- Top cross-piece of a stacker's moving inner mast. It keeps the two rails parallel and passes the lift to them.
- Datum: midway between the rails, on their centre line; y toward the forks.
- Rails: channels whose top ends cover x = 191 to 236 on each side and y = ±60.
- Lift: two upright lugs meet the underside at x = 22.5 to 34.5 on each side, y = -52 to 18. The chain sheave hangs in the same lugs, so the chain's pull does not reach this plate.
- Load: about 2 kN upward in normal lifting; 31.4 kN if the mast jams at relief pressure.
- Two sensor cables run over pulleys below, at x = ±45. An M10 x 45 bolt over each, at y = -17, keeps it in its groove; the cable's top is 27 below the plate's underside.
- One M12 x 80 bolt at x = 90, y = 0. It meets no other piece.
- Needed: 60 a year.

Normal lifting hardly loads this piece, so the jammed mast sets its thickness. Each lug then pushes with 15.7 kN, 162 mm from the rail. As a simple beam, a plate 120 mm wide and 20 mm thick sees 15,700 x 162 / 8,000 = 318 MPa. S355 of that thickness yields at 345, so it survives a rare fault; the welded ends lower the stress further.

The plate is 472 x 120 mm, the full outline of both rails, so it can be welded round their ends and hold them parallel. It is laser-cut, with 3 mm corner radii.

At 20 mm it is thick enough to take threads, so the bolts need no nuts below among the pulleys. The M10 x 45 bolts reach 25 mm beneath the plate, which leaves 2 mm over each cable: it runs free but cannot climb out. The M12 x 80 bolt listed beside them would hold nothing: it would end in free air 60 mm beneath the plate. So the plate has no hole for it, and the mast's designer is asked to take the bolt off the parts list.

CAD program (build123d, mm):

```python
"""Head plate."""

from functools import cache
from build123d import *

MAST_Y = -40
RAIL_W = 120
INNER_HALF = 236
INNER_SET = 5
HEAD_PLATE_T = 20
RAM_Y = 8
PULLEY_X = 45
OUTER_Y = MAST_Y + RAIL_W / 2
INNER_Y = OUTER_Y + INNER_SET
SIDES = (1, -1)


def pierce(points, d):
    """Round holes in the open sketch."""
    with Locations(*points):
        Circle(d / 2, mode=Mode.SUBTRACT)


KEEPER_BOLTS = [(s * PULLEY_X, RAM_Y - INNER_Y) for s in SIDES]


@cache
def make_head_plate():
    with BuildPart() as part:
        with BuildSketch():
            RectangleRounded(2 * INNER_HALF, RAIL_W, 3)
            pierce(KEEPER_BOLTS, 10)  # these keep the cables on their pulleys
        extrude(amount=HEAD_PLATE_T)
    return part.part


result = make_head_plate()
```
